The robot's mast is made of beams that butt end to end, and we need the part that joins them through their slots. Each mast joint has four slots to use, one per face. A lighter joint in the cage uses two. That makes ten a robot and twenty a year.

The beam is 25.4 mm square. Its slots are 6.5 mm wide at the mouth, with 2.2 mm lips, 14.2 mm wide inside and 8.2 mm deep, narrowing towards the floor from 4 mm down. Measured from the joint, T-nuts start 30 mm away. A flat plate lies over one face of the joint, so nothing may stand proud.

The worst case is a 29 N push at the camera head, 961 mm above the lower mast joint: 28 N m over its four slots. The joint must open with a hex key from outside.

I start from 10 x 5 mm flat bar in 6061-T6, sawn to 50 mm, so that 25 mm lies in each beam and stays clear of the T-nuts. Both upper edges are milled back to leave a neck 6 mm wide and 1.7 mm high. The neck runs between the lips and the full width lies behind them. Its ends taper over 3 mm to enter the second beam easily.

An M4 set screw, 17.5 mm to each side of the joint, bears on the slot's floor and pulls the bar against the lips. The bar's top then lies 0.5 mm under the beam's face, and an 8 mm screw ends 0.2 mm under it. Four 3 mm holes lie between the screws, none of them at the joint.

If the two side bars took 28 N m alone, by bending across their width, each would see 14 N m on about 59 mm³ beside the holes: near 240 MPa, close to yield. The front and rear bars must take a share.

The part in CadQuery (millimetres):

```python
"""Splice bar. Its top is z = 0, a little under the beam's face."""

import cadquery as cq

SLOT = 6.5
LIP = 2.2
TONGUE_PLAY = 0.25
NECK = SLOT - 2 * TONGUE_PLAY
SET_D = 4
SPLICE_L, SPLICE_W, SPLICE_T, SPLICE_SINK, SPLICE_LEAD = 50, 10, 5, 0.5, (3, 1)  # the head clears the slot's flanks by 0.4
SPLICE_PITCH, SPLICE_COUNT, SPLICE_EYE = 7, 6, 3
SPLICE_ROW = [SPLICE_PITCH * (k - (SPLICE_COUNT - 1) / 2) for k in range(SPLICE_COUNT)]
SPLICE_HOLES = (SPLICE_ROW[0], SPLICE_ROW[-1])


def splice_neck():
    """In plan, with a lead-in at each end."""
    end, side, (along, across) = SPLICE_L / 2, NECK / 2, SPLICE_LEAD
    half = [(end - along, -side), (end, across - side), (end, side - across), (end - along, side)]
    return cq.Workplane("XY").polyline(half + [(-x, -y) for x, y in half]).close()


neck, rebate = splice_neck(), LIP - SPLICE_SINK
head = cq.Workplane("XY", origin=(0, 0, -SPLICE_T)).box(
    SPLICE_L, SPLICE_W, SPLICE_T - rebate, centered=(True, True, False)
)

result = (
    neck.extrude(-rebate)
    .union(head)
    .pushPoints([(x, 0) for x in SPLICE_HOLES])
    .hole(SET_D)
    .pushPoints([(x, 0) for x in SPLICE_ROW[1:-1]])
    .hole(SPLICE_EYE)
)
```
